Rain must not run down beside the lidar of a delivery robot into the electronics below, and a ring is wanted to close that gap. On the lidar's axis, from the flat top of the hood, the hood has a 113 mm hole in a land 132 mm across; the lidar's seat is 104 mm across and ends at 47 mm; the lidar above it is 100 mm across, with a 101 mm crown over which the ring must pass; and a sponge cord of 4.5 mm lies round the lidar's foot, its middle at 49 mm. The lidar's own post bears any push, but may stand 1 mm off centre; sun and water jets are constant, and 300 rings a year are needed.

A plain cone does it. It drops over the lidar from above and tightens on the sponge only at the end, so the cord isn't dragged.

The ring is 52 mm high, 129 mm across at its foot and 110 mm at its top. The mouth's 105 mm bore passes the 101 mm crown with 2 mm a side. Level with the cord the bore is about 106 mm, which leaves 3 mm for a 4.5 mm sponge. That squeeze of a third still seals when the post is 1 mm off.

The wall is 2.5 mm at the top and 3.5 mm at the foot, where it is bonded to the hood's land and needs width.

I mould it in ASA, which keeps its colour outdoors and bonds well to an ASA hood. Both faces slope by more than 9°, so it leaves a simple two-part mould freely.

The model, in CadQuery:

```python
"""Collar. Passes the lidar's crown with 2 mm a side, and its cone closes on a sponge ring round the lidar's foot."""

import cadquery as cq

HOOD_TOP = 716
COLLAR_R, COLLAR_TOP, COLLAR_WALL = (64.5, 55), 768, 2.5


def lathe(points):
    """A round piece from its half section (radius, z)."""
    return cq.Workplane("XZ").polyline(points).close().revolve(360, (0, 0), (0, 1))


COLLAR_H = COLLAR_TOP - HOOD_TOP

collar = lathe([(COLLAR_R[0], 0), (COLLAR_R[1], COLLAR_H), (COLLAR_R[1] - COLLAR_WALL, COLLAR_H), (COLLAR_R[0] - COLLAR_WALL - 1, 0)])

result = collar
```
